Two flat steel arms swing a spray cannon. Before the cannon is bolted between them, something must join the arms into one unit and keep their bearings in line. That is this part's job; afterwards the cannon's own mount carries the working loads.

Datum: the tilt axis, with the arms drooping 10 degrees, at a station 325 mm ahead of the axis.
- The arms' inner faces are 386 mm apart; their top edges lie 7 mm below the axis here.
- A flexible air duct, 306 mm across, passes between them; its top is 160 mm above the axis. Keep 30 mm clear of it.
- Fitters lift the arms, up to 6 kg each, by this part's middle.
- Outdoors.
- 150 a year.

A straight tie would cut through the duct, so the part arches over it. I bend it from 40 × 4 flat bar in S355. Five bends of 10 mm inside radius give two upright feet, two sloping shoulders and a shallow peak 212 mm above the axis. It clears the duct by 36 mm at the sides and about 45 at the top.

The feet stand 386 mm apart outside, against the arms' inner faces, and overlap them by about 43 mm for the welds. Their outside width therefore sets the arms' spacing.

Lifted at the peak, each arm's 60 N on a 193 mm lever gives 11.6 N m. The flat bar's modulus is 107 mm³, so the stress is 108 MPa. It is too limp to carry the cannon's loads, and isn't asked to.

The part in CadQuery (millimetres):

```python
"""Hoop. x runs across, y up from the tilt axis, z ahead from the station; PIVOT_Z and the heights in HOOP_LINE are from the floor."""

import cadquery as cq

PIVOT_Z = 1930
ARM_X = 193
HOOP = (40, 4)
HOOP_R = 10
HOOP_LINE = [(ARM_X, 1880), (ARM_X, 2032), (138, 2120), (0, 2142)]


def hoop_line():
    """The hoop's outer face, from one foot to the other."""
    half = [(x, z - PIVOT_Z) for x, z in HOOP_LINE]
    return half + [(-x, z) for x, z in half[-2::-1]]


w, t = HOOP
foot = HOOP_LINE[0][1] - PIVOT_Z

# a closed band, bent to HOOP_R inside
band = (
    cq.Workplane("XY")
    .polyline(hoop_line())
    .close()
    .extrude(w / 2, both=True)
    .edges("|Z and (not <Y)")
    .fillet(HOOP_R + t)
    .faces("|Z")
    .shell(-t)
)

# opened between the feet
gap = (
    cq.Workplane("XY")
    .box(2 * (ARM_X - t), 2 * t, w, centered=(True, False, True))
    .translate((0, foot, 0))
)

result = band.cut(gap)
```
